Six hundred racing quadcopters a year need a lid that also carries the battery and an action camera, 0.36 kg in all, which at 9 g press down with 32 N through a glued pad, 32 x 67 mm, centred at y = 20.5. Measured from the craft's centre with the nose toward -y, it is screwed to 5 mm standoffs with M3 screws at (±15, -79), (±15, -31) and (±10.5, 79.5) mm, two 2 mm camera side plates push their ears up through it at x = ±13.5 from y = -71.5 to -57 and bear on its underside beside them, and a 20 mm battery strap passes beneath it at y = 31.5. The camera pivots at y = -63.3, 12.8 mm below the underside, with a lens 14 mm in diameter reaching 15.5 mm ahead that must tilt 45 degrees up, and the circuit boards' screws end 3 mm below the plate.

The battery sits on a 110 mm span between the middle and tail standoffs, so bending there sets the section. In 7075-T6, 2 mm thick, I leave a full-depth rail about 6 mm wide along each edge and pocket the rest from below to a 0.8 mm skin. The top stays flat for the pad. If the ends turn freely, 32 N bends the rails by at most about 0.9 mm at some 58 MPa, well inside the 3 mm above the boards' screws.

At 45 degrees the lens rises through the plate's level, so the nose has a notch 20 mm wide, open at the front and cut back to y = -62.

From the nose back to y = -55 the plate keeps its full thickness, because the side plates are clamped there. Their slots are 2.1 x 14.6 mm with dog-bone corners, so that a round cutter leaves room for square ears. A cross rib stiffens the skin at the strap. The plate is milled from sheet and needs no tooling.

The part in FreeCAD (millimetres):

```python
"""Top plate."""

import math

import FreeCAD as App
import Part
from FreeCAD import Vector

TOP_T = 2
SIDE_T = 2
POST_L = 25
M3_CLEAR = 3.2
CAGE_X, CAGE_FRONT, CAGE_REAR = 15, -79, -31
TAIL_X, TAIL_Y = 10.5, 79.5
CAGE_POSTS = [(s * CAGE_X, y) for y in (CAGE_FRONT, CAGE_REAR) for s in (1, -1)]
TAIL_POSTS = [(s * TAIL_X, TAIL_Y) for s in (1, -1)]
MOUTH = 0.3
SKIN = 0.8
POCKET_R = 1.7
BOSS_R = 3.4
BODY_X, NOSE_Y, END_Y = 18.7, -83, 83.2
TOP_OUTLINE = [(10, -62, 4), (10, -75, 4), (11.5, NOSE_Y, 3.2), (BODY_X, NOSE_Y, 3.8), (18.3, 52, 60), (14, END_Y + 0.8, 3), (0, 82, 20)]
TOP_RIM = 2
TOP_RAIL = 6.5
SIDE_X = POST_L / 2 + SIDE_T / 2  # a standoff of the same length, across the ears above this plate, holds the side plates 25 mm apart
SLOT_PLAY = 0.1
DOG_BONE_R = 0.85
EAR_FRONT = -71.5
EAR_REAR = -57
EAR_SLOT = ((EAR_FRONT + EAR_REAR) / 2, EAR_REAR - EAR_FRONT)
STRAP_Y = 31.5


def line(a, b):
    return Part.LineSegment(a, b).toShape()


def arc(a, b, c):
    return Part.Arc(a, b, c).toShape()


def rounded(corners):
    """A polygon with its own radius at each corner."""
    points = [Vector(x, y, 0) for x, y, r in corners]
    arcs = []
    for i, (x, y, r) in enumerate(corners):
        p = points[i]
        u = (points[i - 1] - p).normalize()
        v = (points[(i + 1) % len(points)] - p).normalize()
        half = u.getAngle(v) / 2
        t = r / math.tan(half)
        middle = p + (u + v).normalize() * (r / math.sin(half) - r)
        arcs.append((p + u * t, middle, p + v * t))
    edges = []
    for i, (start, middle, end) in enumerate(arcs):
        edges.append(arc(start, middle, end))
        edges.append(line(end, arcs[(i + 1) % len(arcs)][0]))
    return Part.Face(Part.Wire(edges))


def both_sides(half):
    return half + [(-x, y, r) for x, y, r in reversed(half) if x]


def slot(a, b, r):
    """The outline of a round-ended slot with end centres a and b."""
    d = (b - a).normalize() * r
    n = Vector(-d.y, d.x, 0)
    return Part.Wire([
        line(a - n, b - n),
        arc(b - n, b + d, b + n),
        line(b + n, a + n),
        arc(a + n, a - d, a - n),
    ])


def rib(a, b, width):
    """What a pocket cutter's centre keeps out of, to leave a rib from a to b."""
    return Part.Face(slot(Vector(*a, 0), Vector(*b, 0), width / 2 + POCKET_R))


def pockets(plan, rim, ribs, holes):
    """What is milled from under a plate: all but its rim, its ribs and a boss round each hole."""
    bosses = [Part.Face(Part.Wire(Part.makeCircle(BOSS_R + POCKET_R, Vector(x, y, 0)))) for x, y in holes]
    reach = plan.makeOffset2D(-rim - POCKET_R).cut(ribs + bosses)
    return [room.makeOffset2D(POCKET_R) for room in reach.Faces if room.Area > POCKET_R]


def lead_ins(places, d, z, mouth=MOUTH):
    """The chamfers of holes in a plate's top."""
    return [Part.makeCone(d / 2 + mouth, d / 2 - 0.1, mouth + 0.1, Vector(x, y, z), Vector(0, 0, -1)) for x, y in places]


def cage_slots(y, length, thick):
    """Two close slots for the side plates, with dog-bone corners, and a lead-in at the underside."""
    long, wide = length + SLOT_PLAY, SIDE_T + SLOT_PLAY
    w, h, r = wide / 2, long / 2, DOG_BONE_R
    slots = []
    for x in (SIDE_X, -SIDE_X):
        def at(dx, dy):
            return Vector(x + dx, y + dy, 0)

        outline = Part.Wire([
            line(at(-w, -h), at(w, -h)),
            arc(at(w, -h), at(w + r, -h + r), at(w, -h + 2 * r)),
            line(at(w, -h + 2 * r), at(w, h - 2 * r)),
            arc(at(w, h - 2 * r), at(w + r, h - r), at(w, h)),
            line(at(w, h), at(-w, h)),
            arc(at(-w, h), at(-w - r, h - r), at(-w, h - 2 * r)),
            line(at(-w, h - 2 * r), at(-w, -h + 2 * r)),
            arc(at(-w, -h + 2 * r), at(-w - r, -h + r), at(-w, -h)),
        ])
        slots.append(Part.Face(outline).extrude(Vector(0, 0, thick)))
        sections = []
        for depth in (0, 2 * MOUTH):
            a = Vector(x, y - h + wide, depth)
            b = Vector(x, y + h - wide, depth)
            sections.append(slot(a, b, w + MOUTH - depth))
        slots.append(Part.makeLoft(sections, True, True))
    return slots


def top_pockets():
    """Two rails carry the battery from the cage's rear posts to the tail: 0.36 kg at 9 g bend them 0.2 to 0.9 mm, as the ends hold or not."""
    # the ears stay solid: only the plate behind them is milled
    behind_ears = Part.makeBox(2 * BODY_X, 2 * END_Y, 2, Vector(-BODY_X, EAR_REAR, -1))
    plan = rounded(both_sides(TOP_OUTLINE)).common(behind_ears).Faces[0]
    ribs = [rib(*CAGE_POSTS[2:], TOP_RIM), rib((-BODY_X, STRAP_Y), (BODY_X, STRAP_Y), TOP_RIM)]
    ribs += [rib((s * BODY_X, CAGE_REAR), (s * BODY_X, TAIL_Y), 2 * TOP_RAIL) for s in (1, -1)]
    return pockets(plan, TOP_RIM, ribs, CAGE_POSTS[2:] + TAIL_POSTS)


plate = rounded(both_sides(TOP_OUTLINE)).extrude(Vector(0, 0, TOP_T))
plate = plate.cut([pocket.extrude(Vector(0, 0, TOP_T - SKIN)) for pocket in top_pockets()])
plate = plate.cut([Part.makeCylinder(M3_CLEAR / 2, TOP_T + 2, Vector(x, y, -1)) for x, y in CAGE_POSTS + TAIL_POSTS])
plate = plate.cut(cage_slots(*EAR_SLOT, TOP_T))
plate = plate.cut(lead_ins(CAGE_POSTS + TAIL_POSTS, M3_CLEAR, TOP_T))

result = plate.removeSplitter()
Part.show(result)
```
